- A trough behind a robot's side cover, in which the drain hose is stowed upright.
- Datum: the body's axis at floor level; x to this side, y rearward, z up.
- Opening in the 4 mm cover: centred on y −132, 50 mm wide, z 323 to 829, with a half-round top.
- The cover's inner face, to which the trough is bonded: cylinder of 326 mm radius with a flat at x 306; above z 675 a dome of the same radius.
- Hose: 36 mm diameter. It comes from behind through the trough's lower end, passing x 254, z 338 and climbing at 72°. From there to its cuff it bows out of the trough, up to 72 mm past the cover's outer face.
- Hose cuff: 42 mm, clipped in a bonded saddle 46 mm wide; its centre is at x 277, z 731.
- A tank wall stands at x 235, up to z 657.
- A rubber exhaust elbow, 45 mm in diameter, lies at z 692: its middle line comes outward along y −91 and turns rearward on a 50 mm radius to x 260.
- Drips and daily handling.
- 100 a year.

A trough with a rim that follows a cylinder, a flat and a dome wants a formed sheet. It is black 3 mm ABS, vacuum formed, with the colour right through so that the hose cannot rub off paint.

The floor lies at x 250. Its back is then at x 247, 12 mm clear of the tank. The rear edge of that back clears the exhaust elbow by only 3 mm, so the trough cannot grow that way. Above z 675 it curves inward on a 250 mm radius about that height, parallel to the dome, so the cuff keeps about 12 mm behind it for the saddle's root.

The walls have 1.2° of draft and run out through a rounded lip into a flange, which is bonded behind the cover. The flange reaches 14 mm past the opening, and the lip leaves 6 to 11 mm of that to bond. The trough is about as deep as it is wide, so the sheet thins towards the floor; its corners have a radius of 2 mm, and their thickness should be checked on the first pieces.

The hose's way, 46 × 80 mm with 7 mm corners, is routed from behind through the trough's lower corner.

The model, in build123d:

```python
"""Hose recess."""

import functools
from build123d import *

R = 330
EQUATOR = 675
FLAT = 310
WALL = 4
HEM = 138
ROUTED_R = 3.5  # corners of routed openings
BOND = 0.2  # glue line behind the shell
LINER_WALL, LINER_FLANGE, LINER_LIP, FORM_DRAFT = 3, 14, 6, 1.2
RECESS_MOUTH = 312
RECESS_CORNER = 2
RECESS_Y, RECESS_W, RECESS_LOW, RECESS_TOP = -132, 50, 323, 829
RECESS_FLOOR = 250
HOSE_WAY, HOSE_WAY_Z, HOSE_WAY_X = (46, 80, 7), 355.5, 272  # the hose leaves the recess through its lower corner


@functools.cache
def hull(inset=0.0):
    """The body's outer form, or the form so far inside it."""
    radius, low = R - inset, HEM - 20 - inset
    with BuildPart() as form:
        with BuildSketch(Plane.XZ):
            with BuildLine():
                Polyline((0, EQUATOR + radius), (0, low), (radius, low), (radius, EQUATOR))
                RadiusArc((radius, EQUATOR), (0, EQUATOR + radius), -radius)
            make_face()
        revolve(axis=Axis.Z)
        Box(2 * (FLAT - inset), 4 * R, 8 * R, mode=Mode.INTERSECT)
    return form.part


def room(x=(-R - 50, R + 50), y=(-R - 50, R + 50), z=(0, 1100)):
    return Solid.make_box(x[1] - x[0], y[1] - y[0], z[1] - z[0], Plane((x[0], y[0], z[0])))


def recess_outline():
    """The hose recess, seen along x."""
    half = RECESS_W / 2
    with BuildSketch() as outline:
        with Locations((RECESS_Y, RECESS_TOP - RECESS_W / 2)):
            Circle(half)
            Rectangle(2 * half, RECESS_TOP - RECESS_W / 2 - RECESS_LOW, align=(Align.CENTER, Align.MAX))
        fillet(outline.vertices().group_by(Axis.Y)[0], ROUTED_R)
    return outline.face()


def hose_way():
    with BuildSketch() as outline:
        with Locations((RECESS_Y, HOSE_WAY_Z)):
            RectangleRounded(*HOSE_WAY)
    return outline.face()


def flanged(hollow, surround, out):
    """A hollow that runs out with a rounded lip on the shell's inner face, or so far behind it."""
    with BuildPart() as form:
        add(surround)
        add(hull(WALL + BOND + out), mode=Mode.SUBTRACT)
        add(hollow)
        fillet(form.edges(Select.NEW), LINER_LIP - out)
    return form.part


@functools.cache
def recess_form(out=0):
    """All that lies in front of the recess's face, or of a face so far behind it: the floor behind the drain hose follows the dome."""
    with BuildPart() as hollow:
        with BuildSketch(Plane.YZ.offset(RECESS_MOUTH)):
            add(recess_outline())
            if out:
                offset(amount=out)
        extrude(amount=-150, taper=FORM_DRAFT)
        with BuildSketch(Plane.XZ):
            with Locations((0, EQUATOR)):
                Circle(RECESS_FLOOR - out)
                Rectangle(2 * (RECESS_FLOOR - out), EQUATOR, align=(Align.CENTER, Align.MAX))
        extrude(amount=R, mode=Mode.SUBTRACT)
        fillet(hollow.edges(Select.NEW), RECESS_CORNER + out)
    return flanged(hollow.part, room((100, R), (RECESS_Y - 75, RECESS_Y + 75), (RECESS_LOW - 50, RECESS_TOP + 35)), out)


half = RECESS_W / 2 + LINER_FLANGE
with BuildPart() as recess:
    add(recess_form(LINER_WALL))
    add(room((0, R), (RECESS_Y - half, RECESS_Y + half), (RECESS_LOW - LINER_FLANGE, RECESS_TOP + LINER_FLANGE)), mode=Mode.INTERSECT)
    add(recess_form(), mode=Mode.SUBTRACT)
    extrude(Plane.YZ * hose_way(), amount=HOSE_WAY_X, mode=Mode.SUBTRACT)

result = recess.part
```
